This part stops a mini bike by pressing on its rear tyre.

- It screws to a cross shaft with a flat 5 mm above the axis and 135.6 mm long, with M6 threads at 30 mm each side of centre. Bosses close the space at ±68 mm. Released, the flat slopes 27.5° down to the front.
- The tyre is 265 mm in diameter and 88 mm wide; its axle is 149.7 mm behind the shaft and 18.1 mm below it.
- Released, it clears the tyre by 5 to 10 mm. The shaft swings it rearward, up to 19°, and the tread there runs downward. No edge may scrape.
- The chain passes on the left, 51 to 61 mm from centre and about 35 mm below the shaft.
- A return spring of 2.8 mm wire hooks on 55 mm right of centre, 42 mm below the shaft's axis (measured square to the flat), and pulls forward with 144 N.
- Torque: up to 76 N m. Yearly need: 1,000.

The paddle is an angle of 4 mm S355MC: a top plate on the shaft's flat, and a blade hanging down in front of the tyre. It is laser-cut and folded with a 4 mm inside radius.

The top plate is 134 mm wide and fits between the bosses with 1 mm to spare on each side. Two 6.6 mm holes take the screws. Their edges lie only 2.7 mm from the bend, which would pull laser-cut holes oval, so they are drilled after folding. From 10 mm below the axis the blade narrows to 88 mm, the tyre's width, which leaves 7 mm to the chain. The corners under the shoulders have a 6 mm radius.

That narrow section sets the thickness: 76 N m / 235 mm³ = 324 MPa at most, under the 355 MPa yield. In 3 mm plate it would yield.

The lower end is rolled to a 60 mm radius over 40°, curving away from the tread, so the tyre meets a round face. Only in a hard stamp can it also touch the end, where the tread runs off. Released, that face stands 6.7 mm off the tyre, and it touches after 6.5° of swing.

A peg on the right, 21 mm long with a barb at its tip, holds the spring's hook.

The part in OpenSCAD (millimetres):

```openscad
// Brake paddle. The origin lies on the shaft's axis, midway between the bosses; x points forward, y to the left.
// The shaft's flat is drawn level; on the bike, released, it slopes 27.5 degrees down to the front.

$fn = 96;
eps = 0.01;

PLATE = 4;
BEND_R = 4;
RAIL_Y = 80;
M6_HOLE = 6.6;
BRAKE_FLAT = 5;
BOSS_L = 24;
PADDLE_X = 10;
PADDLE_KNEE = -42;
PADDLE_W = 88;
PADDLE_BACK = -9;
PADDLE_SHOULDER = -10;
PADDLE_SCREW_Y = 30;
PADDLE_CORNER = 6;  // under its shoulders
SHOE_R = 60;  // the paddle's end curves away from the tread, so that its edge never scrapes
SHOE_ARC = 40;
PADDLE_TOP_W = 2 * RAIL_Y - BOSS_L - 2;
PEG_L = 21;
PEG_H = 10;
PEG_BARB = 4;

face = PADDLE_X + PLATE / 2;
top = BRAKE_FLAT + PLATE;

function arc(centre, r, start, end, steps = $fn / 4) =
    [for (i = [0 : steps])
        let (a = start + (end - start) * i / steps)
        centre + r * [cos(a), sin(a)]];

// Draws in x and z, centred across y
module side_extrude(width) {
    rotate([90, 0, 0])
        linear_extrude(width, center = true)
            children();
}

// Draws in y and z, from x = 0 forward
module front_extrude(depth) {
    rotate([90, 0, 90])
        linear_extrude(depth)
            children();
}

module paddle() {
    bend = [PADDLE_X - BEND_R, BRAKE_FLAT - BEND_R];
    side_extrude(PADDLE_TOP_W)
        polygon(concat(
            [[PADDLE_BACK, BRAKE_FLAT]],
            arc(bend, BEND_R, 90, 0),
            [[PADDLE_X, PADDLE_KNEE], [PADDLE_X + PLATE, PADDLE_KNEE]],
            arc(bend, BEND_R + PLATE, 0, 90),
            [[PADDLE_BACK, top]]
        ));
}

// clears chain and spring
module shoulders() {
    for (y = [-1, 1])
        translate([face - PLATE, y * PADDLE_W, PADDLE_SHOULDER + PADDLE_KNEE / 2])
            front_extrude(2 * PLATE)
                offset(r = PADDLE_CORNER)
                    offset(delta = -PADDLE_CORNER)
                        square([PADDLE_W, -PADDLE_KNEE], center = true);
}

// It stands out to the right, and its barb keeps the spring's hook on
module paddle_peg() {
    root = -PADDLE_W / 2 + eps;
    end = -PADDLE_W / 2 - PEG_L;
    peg_top = PADDLE_KNEE + PEG_H;
    low = PADDLE_KNEE - PEG_BARB;
    translate([PADDLE_X, 0, 0])
        front_extrude(PLATE)
            polygon([
                [root, PADDLE_KNEE],
                [end + 2 * PEG_BARB, PADDLE_KNEE],
                [end + PEG_BARB, low],
                [end, low],
                [end, peg_top],
                [root, peg_top]
            ]);
}

module shoe() {
    centre = [PADDLE_X + SHOE_R, PADDLE_KNEE];
    side_extrude(PADDLE_W)
        polygon(concat(
            [[PADDLE_X + PLATE, PADDLE_KNEE + eps], [PADDLE_X, PADDLE_KNEE + eps]],
            arc(centre, SHOE_R, 180, 180 + SHOE_ARC),
            arc(centre, SHOE_R - PLATE, 180 + SHOE_ARC, 180)
        ));
}

module screws() {
    for (y = [-PADDLE_SCREW_Y, PADDLE_SCREW_Y])
        translate([0, y, BRAKE_FLAT - eps])
            cylinder(h = PLATE + 2 * eps, d = M6_HOLE);
}

difference() {
    union() {
        difference() {
            paddle();
            shoulders();
        }
        paddle_peg();
        shoe();
    }
    screws();
}
```
